- Cutting edge of a robotic lawn mower. Five hang under a disc of 88 mm radius that turns at 3,000 rpm, either way.
- Each swings freely on a 5.5 mm shoulder, 74 mm from the disc's axis. Between disc and screw head there is 1.6 mm of height; the head is 9.4 mm across.
- The cut should be about 200 mm wide.
- On hitting a stone it must fold back fully under the disc, without reaching the next pivot, 87 mm away.
- Wet grass, sap and sand. The owner replaces it, so it should last long for its price.
- 250,000 a year.

A light blade does little harm and loads its pivot little. This one is 35 × 18 × 0.6 mm and weighs 2.4 g; at speed it pulls 0.0024 × 314² × 0.082 = 19 N. On the 5.5 × 0.6 mm bearing face that is 6 MPa.

Stainless 420 can be hardened and resists rust in wet grass. The blank is stamped from strip with both holes, then hardened and ground.

Both long edges are ground to 20 degrees, and there are two holes, 16 mm apart. The disc can cut in both directions, and the owner can turn the blade end for end: four fresh edge tips from one piece.

The holes are 5.8 mm, 0.3 over the shoulder, so it swings freely with some dirt in it. From the hole the tip reaches 25.5 mm, to a radius of 99.5. The short end reaches 9.5 mm, and its corners stay inside the disc's 88 mm at any angle.

CAD program (OpenSCAD, mm):

```openscad
// Blade. Reversible: two holes and two edges.

$fn = 96;
eps = 0.01;

blade = [35, 18, 0.6];
blade_holes = 16;
blade_hole_d = 5.8;
blade_bevel = 20;
corner_radius = 1;

length = blade[0];
width = blade[1];
thick = blade[2];

module outline() {
    offset(r = corner_radius)
        square([length - 2 * corner_radius, width - 2 * corner_radius], center = true);
}

// The cross-section, with a bevel along both long edges.
module bevelled_section() {
    inset = thick / tan(blade_bevel);
    polygon([
        [-width / 2, 0],
        [width / 2, 0],
        [width / 2 - inset, thick],
        [-width / 2 + inset, thick]
    ]);
}

difference() {
    intersection() {
        translate([0, 0, -eps])
            linear_extrude(thick + 2 * eps)
                outline();
        rotate([90, 0, 90])
            linear_extrude(length + 2, center = true)
                bevelled_section();
    }
    for (x = [-1, 1] * blade_holes / 2)
        translate([x, 0, -eps])
            cylinder(d = blade_hole_d, h = thick + 2 * eps);
}
```
